The steering gear makes the tail of an underwater vehicle heavy. Two equal blocks, one behind the other, are to lift it, four blocks a year in all. They sit in the flooded tail, on the flat aft face of the hull's end cap.

- Lift: at least 0.3 kg per block in fresh water, placed as high as possible to help the vehicle stay upright.
- Room: 102 mm lengthwise for the pair; within 82 mm of the axis.
- Two posts, 12.7 mm in diameter, run lengthwise through the space. They stand 60.5 mm from the axis, at 30° above the horizontal on each side.
- Cable plugs fill the space from the axis downward.
- Working depth is 50 m. The lift must not fade with depth or soaking.

Lift that lasts at 50 m needs closed cells and some strength. PVC foam of 100 kg/m³ crushes only at about four times that depth. It comes as sheet, so each block is a flat outline cut on a router, 50 mm thick. Two fill 100 of the 102 mm.

The outline is the upper part of a circle of 79 mm radius, which leaves 3 mm to the surrounding room. Its flat base lies 12 mm above the axis, clear of the plugs and their leads, and its two lower corners are rounded to 5 mm. All the lift is thus above the axis.

Two 13 mm holes let the blocks slide over the posts, which also locate them. What remains is about 7,640 mm² × 50 mm = 0.38 L. At 0.9 kg of net lift per litre that gives 0.34 kg a block.

The model, in OpenSCAD:

```openscad
// Foam block.

$fn = 180;

POST_D = 12.7;
TAIL_POST_R = 60.5;
LEG_ANGLES = [30, 150, 270];
FOAM_R = 79;
FOAM_BASE = 12;
FOAM_T = 50;
FOAM_CORNER = 5;

eps = 0.01;

function polar(r, angle) = [r * cos(angle), r * sin(angle)];

module foam_outline() {
    offset(r = FOAM_CORNER)
        offset(delta = -FOAM_CORNER)
            intersection() {
                circle(r = FOAM_R);
                translate([-FOAM_R, FOAM_BASE])
                    square([2 * FOAM_R, FOAM_R]);
            }
}

module foam_holes() {
    for (i = [0, 1])
        translate(polar(TAIL_POST_R, LEG_ANGLES[i]))
            translate([0, 0, -eps])
                cylinder(d = POST_D + 0.3, h = FOAM_T + 2 * eps);
}

module foam() {
    difference() {
        linear_extrude(height = FOAM_T)
            foam_outline();
        foam_holes();
    }
}

foam();
```
